The whole load of a vacuum lifting lid passes through this piece into a hoist rod. Datum: the top of the lid's crown, outside, on the axis.

- Rod: M24 × 3, entering from above, with at least 36 mm of full thread. Its lock nut bears on the top face.
- The top face must lie 70 to 110 mm above the datum, to bring the nut clear of hose couplings.
- Lid: a vertical hole of 40.3 mm through a 4 mm shell and an 11 mm plate, both 304. The plate's flat underside is 15 mm below the datum.
- Load: 5.3 kN with the lid's own weight, proof 7.7 kN. It must not depend on welds alone.
- Vacuum below, air above; no leak path through the piece.
- 15 to 80 °C, clean room, 40 a year.

To keep the load off the welds, I put the boss in from below and give it a collar, 50 mm across and 8 mm high, that bears under the plate. The contact ring is 688 mm², so proof load presses it with 11 MPa.

The body is 40 mm in diameter and ends 82 mm above the crown. It is turned from 304 bar, which welds to the shell and plate. The thread is tapped 50 mm deep in a 57 mm hole, which gives 42 mm of full thread after the tap's lead. It stays blind: about 42 mm of solid steel remains under the drill point, so the thread can't leak. It also ends 32 mm above the crown, away from the heat of the weld. Around the M24 thread 8 mm of wall is left, 804 mm² in all, and the pull there is only 10 MPa at proof load. The outer edges at both ends are broken by 0.5 mm.

The part in FreeCAD (millimetres):

```python
"""Lifting boss. The origin is the collar's shoulder."""

import FreeCAD as App
import Part
from FreeCAD import Vector

EDGE = 0.5  # broken outer edges at both ends
WALL = 4
PLATE_T = 11
BOSS_D, BOSS_H = 40, 82
HOIST_THREAD, HOIST_PITCH = 24, 3  # ISO 261 M24
HOIST_THREAD_DEPTH, HOIST_HOLE_DEPTH = 50, 57  # 42 of full thread and the tap's lead; blind, so that it cannot leak
DRILL_POINT = 6.3
COLLAR_D, COLLAR_H = 50, 8  # bears under the backing plate, so that the load doesn't hang on welds
HOIST_CORE = HOIST_THREAD - HOIST_PITCH
BOSS_L = PLATE_T + WALL + BOSS_H

boss = Part.makeCylinder(BOSS_D / 2, BOSS_L)
boss = boss.fuse(Part.makeCylinder(COLLAR_D / 2, COLLAR_H, Vector(0, 0, -COLLAR_H))).removeSplitter()
rims = [e for e in boss.Edges if round(e.CenterOfMass.z, 3) in (-COLLAR_H, BOSS_L)]
boss = boss.makeChamfer(EDGE, rims)

thread = Part.makeCylinder(HOIST_THREAD / 2, HOIST_THREAD_DEPTH, Vector(0, 0, BOSS_L - HOIST_THREAD_DEPTH))
core = Part.makeCylinder(HOIST_CORE / 2, HOIST_HOLE_DEPTH, Vector(0, 0, BOSS_L - HOIST_HOLE_DEPTH))
point = Part.makeCone(0, HOIST_CORE / 2, DRILL_POINT, Vector(0, 0, BOSS_L - HOIST_HOLE_DEPTH - DRILL_POINT))

result = boss.cut(thread).cut(core).cut(point)
Part.show(result)
```
